Long drilled passages in our plate washer are closed at their mouths, and opened again to push a cleaning wire through. Design the closure. Each machine has three, so 4,500 a year.

Datum: the mouth face; depths along the axis.

- Thread M8 x 1, 15 mm deep, in plastic.
- Then a 7 mm bore to a flat floor at 22 mm, where the 4 mm passage begins.
- Seal: an EPDM O-ring, 4.5 inside, 1 mm thick, on that floor.
- Two mouths lie only 9.9 mm apart, centre to centre, and a guard stands 5 mm in front of them. They are in the wash head, which lifts up off the machine, clear of the guard, before they are opened.
- A sheet wall stands 14.5 mm in front of the third mouth, and is taken out before that one is opened.

It holds 1 bar and light vacuum, and touches buffer and 70% ethanol. Users open it with a screwdriver or coin, so tightening must not depend on feel.

The liquid rules out plain metals, and the thread runs in plastic, so the screw is turned from PVDF rod, which resists buffer and ethanol.

Sealing at the floor, not at the mouth, keeps liquid out of the thread. A collar 4.5 mm across and 0.6 mm high carries the 1 mm ring. The shoulder that presses the ring lies 21.25 mm from the head, so the head lands on the mouth face and stops the screw when the ring is squeezed by a quarter. The collar ends 21.85 mm from the head and stays about 0.15 mm off the floor.

The collar is too weak to be the stop itself, with the head 0.3 mm off the face. It would bear on the floor only between 4 and 4.5 mm across, on 3.3 mm². PVDF yields at some 50 MPa, so at 170 N, which a screwdriver reaches with about 0.27 N m (0.2 x 170 N x 8 mm). The collar could then give until the head lands, with the ring squeezed by half. The head lands on 19 mm² of the face, which yields only at some 950 N, or about 1.5 N m.

The 21.25 mm is held to ±0.05 mm. The designers of the pieces with the mouths are asked to hold the floor's depth to 22 ±0.05 mm. The ring is then squeezed by 15 to 35%.

A 3.6 mm spigot reaches 2 mm into the passage and fills the start of it. The thread ends at 12 mm, short of the 15 mm tapped, with a relief under the head.

The head is 9.4 mm across, which just lets two sit side by side, and stands 2.5 mm out, clear of the guard. A slot 2 mm wide takes a screwdriver or a thin coin, such as 5 euro cents. One of 1.5 mm would miss most coins: even the thinnest euro coins are 1.67 mm thick. The slot is 1.5 mm deep, which leaves 1 mm of the head under it.

The part in OpenSCAD (millimetres):

```openscad
// Sealing screw. z = 0 is the underside of its head, which lands on the mouth face; the passage lies toward -z.

$fn = 96;

BORE = 4;
PLUG_D = 8;
PLUG_L = 12;
PLUG_SEAT = 22;
eps = 0.01;

// the collar carries an O-ring 4.5 x 1 and stays off the seat's floor; the head lands when the ring is squeezed by a quarter
SEAL_D = 4.5;
SEAL_H = 0.6;
SEAL_GAP = 0.75;  // from the floor to the shoulder that presses the ring; head to shoulder 21.25 +-0.05

PLUG_HEAD = [9.4, 2.5];  // diameter, height
PLUG_RELIEF = [6.6, 2];  // diameter, length
PLUG_SLOT = [2, 1.5];  // width, depth
PLUG_COLLAR = -PLUG_SEAT + SEAL_GAP - SEAL_H;
PLUG_END = -PLUG_SEAT - 2;
PLUG_PROFILE = [
    [BORE / 2 - 0.6, PLUG_END],
    [BORE / 2 - 0.2, PLUG_END + 0.4],
    [BORE / 2 - 0.2, PLUG_COLLAR],
    [SEAL_D / 2, PLUG_COLLAR],
    [SEAL_D / 2, PLUG_COLLAR + SEAL_H],
    [PLUG_D / 2 - 0.65, PLUG_COLLAR + SEAL_H],
    [PLUG_D / 2 - 0.65, -PLUG_L],
    [PLUG_D / 2, 0.65 - PLUG_L]
];

module screw() {
    head = PLUG_HEAD[0];
    high = PLUG_HEAD[1];
    neck = PLUG_RELIEF[0];
    long = PLUG_RELIEF[1];

    difference() {
        rotate_extrude()
            polygon(concat(
                [[0, PLUG_END]],
                PLUG_PROFILE,
                [
                    [PLUG_D / 2, -long],
                    [neck / 2, -long],
                    [neck / 2, 0],
                    [head / 2, 0],
                    [head / 2, high],
                    [0, high]
                ]
            ));

        // slot for a screwdriver or coin
        translate([-head / 2 - eps, -PLUG_SLOT[0] / 2, high - PLUG_SLOT[1]])
            cube([head + 2 * eps, PLUG_SLOT[0], PLUG_SLOT[1] + eps]);
    }
}

screw();
```
